Two small servo motors in a robot's wrist each need a front closure that holds the shaft's floating bearing and seals the shaft, in one of them against gear grease; that makes 1200 a year. Measured from the housing's front face, the housing offers a 36 mm bore 6 mm deep, the 686 bearing (13 mm across, 5 wide) lies from 6 to 1 mm behind the face with a wave spring needing 0.6 mm ahead of it, and a 6 × 10 × 2 lip seal runs on the 6 mm shaft. Either a gear with a 32 mm opening, which needs centring and narrows to 26 mm from 1.4 mm ahead of the face, or a plate with one of 32.4 mm is screwed over the face, a turning hub starts 5 mm ahead of it, and in one of the motors a belt pulls across the shaft with about 35 N at peak torque, besides its pretension.

The rotor runs true only if the bearing seat is concentric with the rim that fits the housing. Both are therefore turned in one chucking, from 6061 like a small lid.

The rim is 36.02 mm, a light press of 0.02 mm in the housing. It needs no screws, because the gear or plate that covers the face overlaps it from about 32 to 36 mm and holds it in. A 1 mm step of 31.96 mm fits the gear's opening and centres the gear.

The bearing's seat is 13.01 mm, so the outer ring can slide, and 5.6 mm deep: 5 for the bearing and 0.6 for the spring. A thin floor with an 8 mm hole parts the spring from the seal. The seal sits in a nose 16 mm across that ends 2.5 mm ahead of the face, half the distance to the turning hub.

The model, in CadQuery:

```python
"""Small end shield."""

import cadquery as cq

SLIP = 0.04
SHIELD_PRESS = 0.02
RING_SLIP = 0.01
SPRING_GAP = 0.6
BEARING_OUTSIDE, BEARING_WIDTH = 13, 5  # 686
SEAL_OUTSIDE, SEAL_WIDTH = 10, 2  # radial lip seals of the narrow G series
GEAR_PILOT = 32
STATOR = 35
SHIELD_PILOT = 1
SEAL_FLOOR = 0.5
LEAD = 0.3


def shield():
    """Pressed into the housing up to its shoulder, with the gear or the motor plate over its rim.
    The front bearing floats in it on a wave spring, behind the shaft seal."""
    bottom = -(BEARING_WIDTH + 1)
    nose = SEAL_FLOOR + SEAL_WIDTH
    seat_end = SPRING_GAP - 1

    rim = (STATOR + 1 + SHIELD_PRESS) / 2
    pilot = (GEAR_PILOT - SLIP) / 2
    collar = (SEAL_OUTSIDE + 6) / 2
    bearing_seat = (BEARING_OUTSIDE + RING_SLIP) / 2
    passage = (SEAL_OUTSIDE - 2) / 2
    seal_seat = SEAL_OUTSIDE / 2

    outside = [
        (rim - LEAD, bottom),
        (rim, bottom + LEAD),
        (rim, -LEAD),
        (rim - LEAD, 0),
        (pilot, 0),
        (pilot, SHIELD_PILOT - LEAD),
        (pilot - LEAD, SHIELD_PILOT),
        (collar, SHIELD_PILOT),
        (collar, nose - LEAD),
        (collar - LEAD, nose),
    ]
    inside = [
        (seal_seat + LEAD, nose),
        (seal_seat, nose - LEAD),
        (seal_seat, SEAL_FLOOR),
        (passage + LEAD, SEAL_FLOOR),
        (passage, SEAL_FLOOR - LEAD),
        (passage, seat_end + LEAD),
        (passage + LEAD, seat_end),
        (bearing_seat, seat_end),
        (bearing_seat, bottom + LEAD),
        (bearing_seat + LEAD, bottom),
    ]
    return (
        cq.Workplane("XZ")
        .polyline(outside + inside)
        .close()
        .revolve(360, (0, 0, 0), (0, 1, 0))
    )


result = shield()
```
